On a regulator's deck this base carries the fill and vent solenoid valves and an upright control board, and links them to air at 1.0 MPa; 10,000 a year. Seen from the deck's centre (x right, y rear, mm), supply rises at (−15, 0), pilot air at (0, 0) and outlet air at (15, 0), and vented air leaves at (−14.5, −6), all sealed by a rubber gasket 1.3 high. The valves stand at x = ±7.5: 7 mm guide tubes end 3.6 above the deck in 7 × 1.5 O-rings, under a steel plate at 6.5, and rubber tips shut at 3.5, where a 1.6 N pull must beat a 0.6 N spring and the air. M3 screws on 16 × 27 hold it down and 2.9 mm screws at (0, ±13.5) hold the valves; the board's back is at y = −11.7, with screws at x = ±17.5, heights 16 and 47.5, another at 34 on the right, and a 3 mm sensor nose at 25 there, in a 3 × 1.2 O-ring.

Airways, valve seats and board posts in one piece call for injection moulding, with one slide for the bosses that face the board. PPS-GF40 is stiff and holds its size beside warm coils.

The seats decide whether the valves open. Each is a cone with a 0.8 mm land, so air at 1.0 MPa presses the tip with 0.5 N. With the spring that makes 1.1 N, against 1.6 N of pull. The 0.4 mm orifices are drilled after moulding.

Air enters each valve by a side port and leaves through the orifice, so pressure helps to shut it. Channels in the underside link the ports, and the gasket lies in 1 mm of depth, squeezed by 23%.

The plate is 3.4 mm thick, with bosses and screw sleeves 6.5 mm high that carry the steel plate. Two ribbed posts hold the board, and a hollow tower brings outlet air up to the sensor. Two of the board's screws sit 9 mm below and above the sensor, so its nose stays in the O-ring.

The part in CadQuery (millimetres):

```python
"""Pilot valve base."""

import math

import cadquery as cq

BODY_TOP = 44
MID_H = 17.5
PILOT_H = 11
PLINTH_H = 3.5
SEAM = BODY_TOP + MID_H
DECK_H = PILOT_H + PLINTH_H
DECK = SEAM + DECK_H
DRAFT = 1
MOULD_DRAFT = 0.6
M3_CLEAR = 3.4
TUBE_RING = (7, 1.5)
SENSOR_RING = (3, 1.2)
GLAND = 0.8
LINK_X = 24.5
LINK_REACH = 5
RISER_X = LINK_X + LINK_REACH
DECK_PORT_X = RISER_X - DECK_H  # where the two 45 degree airways come out
VENT_PORT = (-14.5, -6)
GASKET_W = 1
GASKET_ROOM = 1
GASKET_PLAY = 0.1
CHANNEL_W, CHANNEL_SHIFT, VENT_CHANNEL_Y = 2.2, 0.3, -5.8
BASE, BASE_R, BASE_T, BASE_H, BASE_FLOOR, BASE_PITCH, SLEEVE_D, VALVE_BOSS = (44, 21), 1, 3.4, 6.5, 2.2, (16, 27), 6.6, 13.8
VALVE_PITCH, VALVE_ROOM, GLAND_H, SIDE_PORT_R, SIDE_PORT_D, SIDE_PORT_H, UNIT_PILOT = 15, 6.3, 2.2, 4.5, 1.4, 3.3, 2.5
ORIFICE_D, NOZZLE, NOZZLE_Z, FEED_D, FEED_H = 0.4, (3.4, 0.8), 3.5, 1.2, 2
POLE_HOLE = 7.2
GUIDE_TUBE_D = 7
GUIDE_TUBE_Z = 3.6
SCREW_BOSS = 5
CONTROL_Y = -11.7
CONTROL_SCREW_Z = (92, 123.5)
POST_X, POST_Y, POST_W, POST_T, POST_RIB, POST_TOP, POST_PILOT = 17.5, -8.8, 7, 3.2, 2.2, 127, 1.9
SENSOR_T = 2.7
SENSOR_Z = 101
SENSOR_NOSE = (3, 3.5)
SENSOR_GLAND = 1.7
TOWER_Y = -3.5
TOWER_D = 6
TOWER_BORE = 3
SENSOR_FACE, BLIND_PILOT = CONTROL_Y + SENSOR_T + 0.15, 5.4
SIDES = (-1, 1)


def corners(dx, dy):
    return [(i * dx / 2, j * dy / 2) for i in SIDES for j in SIDES]


BASE_SCREWS = corners(*BASE_PITCH)
UNIT_SCREWS = [(0, s * BASE_PITCH[1] / 2) for s in SIDES]
VALVES = [(s * VALVE_PITCH / 2, 0) for s in SIDES]  # fill, vent
SIDE_PORTS = [(x - SIDE_PORT_R, y) for x, y in VALVES]  # air enters both valves here, so that it presses their tips shut
CONTROL_SCREWS = [(s * POST_X, z) for s in SIDES for z in CONTROL_SCREW_Z] + [(POST_X, 2 * SENSOR_Z - CONTROL_SCREW_Z[0])]  # two straddle the sensor


def on(z, points):
    """Places on a level face."""
    return cq.Workplane("XY", origin=(0, 0, z)).pushPoints(points)


def front(y, points):
    """Places (x, z) on an upright face that looks to the control board, with z as in the whole assembly."""
    return cq.Workplane("XZ", origin=(0, y, -DECK)).pushPoints(points)


def outside(ring):
    return ring[0] + 2 * ring[1]


def bore(places, d, depth):
    return places.circle(d / 2).extrude(-depth)


def cone(places, r, end_r, height):
    """Cones that start at the places with radius r; a negative height goes into the face."""
    way = cq.Vector(0, 0, math.copysign(1, height))
    return places.eachpoint(cq.Solid.makeCone(r, end_r, abs(height), cq.Vector(0, 0, 0), way), True)


FILL_IN, VENT_IN = [(x - CHANNEL_SHIFT, y) for x, y in SIDE_PORTS]
FILL_OUT, VENT_OUT = [(x + CHANNEL_SHIFT, y) for x, y in VALVES]
VENT_ELBOW = (VENT_OUT[0], VENT_CHANNEL_Y)
CHANNELS = [  # airways under the valve base, as (centre, centre, width): supply, pilot, the vent's two legs, sensor
    ((-DECK_PORT_X - 0.7, 0), FILL_IN, CHANNEL_W), (FILL_OUT, VENT_IN, CHANNEL_W), (VENT_OUT, VENT_ELBOW, CHANNEL_W),
    ((VENT_PORT[0], VENT_CHANNEL_Y), VENT_ELBOW, 4), ((DECK_PORT_X, 0), (POST_X, TOWER_Y), 3.4)]
BRIDGES = [((-10.8, 0), (-8.8, 0)), ((8.8, 0), (12.8, 0)), ((0, -1.6), (0, -3.3))]  # make one piece of the four loops


def gasket(height, play=0):
    body = cq.Workplane("XY")
    for (x0, y0), (x1, y1), width in [*[(a, b, w + 2 * GASKET_W) for a, b, w in CHANNELS], *[(a, b, GASKET_W) for a, b in BRIDGES]]:
        d = width + 2 * play
        length = math.hypot(x1 - x0, y1 - y0) + d
        angle = math.degrees(math.atan2(y1 - y0, x1 - x0))
        body = body.union(on(0, [((x0 + x1) / 2, (y0 + y1) / 2)]).slot2D(length, d, angle).extrude(height))
    return body


orifices = True

tower = SENSOR_Z + POST_W / 2 - DECK - BASE_T

base = (
    cq.Workplane("XY")
    .placeSketch(cq.Sketch().rect(*BASE).vertices().fillet(BASE_R))
    .extrude(BASE_T, taper=DRAFT)
    .union(cone(on(0, VALVES), VALVE_BOSS / 2, VALVE_BOSS / 2 - 0.1, BASE_H))
    # sleeves under the screws
    .union(cone(on(0, BASE_SCREWS + UNIT_SCREWS), SLEEVE_D / 2, SLEEVE_D / 2 - 0.1, BASE_H))
    .union(
        cq.Workplane("XY")
        .rarray(BASE_PITCH[0] / 2, 1, 3, 1)
        .rect(SLEEVE_D - 1, BASE_PITCH[1])
        .extrude(BASE_T - 0.2, taper=DRAFT)
    )
    .cut(bore(on(BASE_H, BASE_SCREWS), M3_CLEAR, BASE_H))
    # these two keep the valves together when they are off the deck
    .cut(bore(on(BASE_H, UNIT_SCREWS), UNIT_PILOT, BASE_H))
)

# posts for the control board
left, right = POST_X - POST_W / 2, POST_X + POST_W / 2
post = (
    cq.Workplane("XY", origin=(0, 0, BASE_T))
    .polyline([
        (left, POST_Y),
        (right, POST_Y),
        (right, POST_Y + POST_W),
        (right - POST_RIB, POST_Y + POST_W),
        (right - POST_RIB, POST_Y + POST_T),
        (left, POST_Y + POST_T),
    ])
    .close()
    .extrude(POST_TOP - DECK - BASE_T, taper=MOULD_DRAFT)
)
base = base.union(post).union(post.mirror("YZ"))

# tower that leads outlet pressure to the sensor
base = base.union(
    on(BASE_T, [(POST_X, TOWER_Y - 1)]).slot2D(2 + TOWER_D, TOWER_D, 90).extrude(tower, taper=MOULD_DRAFT)
)

for x, z in CONTROL_SCREWS:
    depth = BLIND_PILOT if x > 0 and z < SENSOR_Z else POST_Y - CONTROL_Y + POST_T
    base = (
        base
        .union(cone(front(CONTROL_Y, [(x, z)]), SCREW_BOSS / 2, SCREW_BOSS / 2 + 0.1, -(POST_Y - CONTROL_Y + 1)))
        .cut(bore(front(CONTROL_Y, [(x, z)]), POST_PILOT, depth))
    )

# the sensor's shoulder stands just off this land and shuts the O-ring in
sensor = [(POST_X, SENSOR_Z)]
base = (
    base
    .union(front(SENSOR_FACE, sensor).circle(POST_W / 2 - 0.3).extrude(-1))
    .cut(bore(front(SENSOR_FACE, sensor), SENSOR_NOSE[0] + 2 * GLAND * SENSOR_RING[1], SENSOR_GLAND))
    .cut(cone(front(SENSOR_FACE, sensor), outside(SENSOR_RING) / 2, SENSOR_NOSE[0] / 2 + GLAND * SENSOR_RING[1], -0.4))
    .cut(bore(front(SENSOR_FACE, sensor), SENSOR_NOSE[0] + 0.2, TOWER_Y - SENSOR_FACE))
    .cut(cone(on(0, [(POST_X, TOWER_Y)]), TOWER_BORE / 2, TOWER_BORE / 2 - 0.25, SENSOR_Z - DECK - 0.6))
)

base = (
    base
    .cut(bore(on(BASE_H, VALVES), GUIDE_TUBE_D + 2 * GLAND * TUBE_RING[1], GLAND_H))
    .cut(cone(on(BASE_H, VALVES), outside(TUBE_RING) / 2, GUIDE_TUBE_D / 2 + GLAND * TUBE_RING[1], -0.5))
    .cut(bore(on(BASE_H, VALVES), POLE_HOLE, BASE_H - GUIDE_TUBE_Z))
    .cut(bore(on(BASE_H, VALVES), VALVE_ROOM, BASE_H - BASE_FLOOR))
    # lead the side ports in under the guide tubes
    .cut(
        on(BASE_FLOOR, [(x - SIDE_PORT_R / 2, y) for x, y in VALVES])
        .slot2D(SIDE_PORT_R / 2 + SIDE_PORT_D + 0.4, SIDE_PORT_D + 0.4)
        .extrude(BASE_H - GLAND_H - BASE_FLOOR)
    )
    .union(cone(on(BASE_FLOOR, VALVES), NOZZLE[0] / 2, NOZZLE[1] / 2, NOZZLE_Z - BASE_FLOOR))
    .cut(gasket(GASKET_ROOM, GASKET_PLAY))
    .cut(on(0, SIDE_PORTS).circle(SIDE_PORT_D / 2).extrude(SIDE_PORT_H))
    .cut(on(0, VALVES).circle(FEED_D / 2).extrude(FEED_H))
)
if orifices:
    base = base.cut(on(0, VALVES).circle(ORIFICE_D / 2).extrude(NOZZLE_Z))

result = base
```
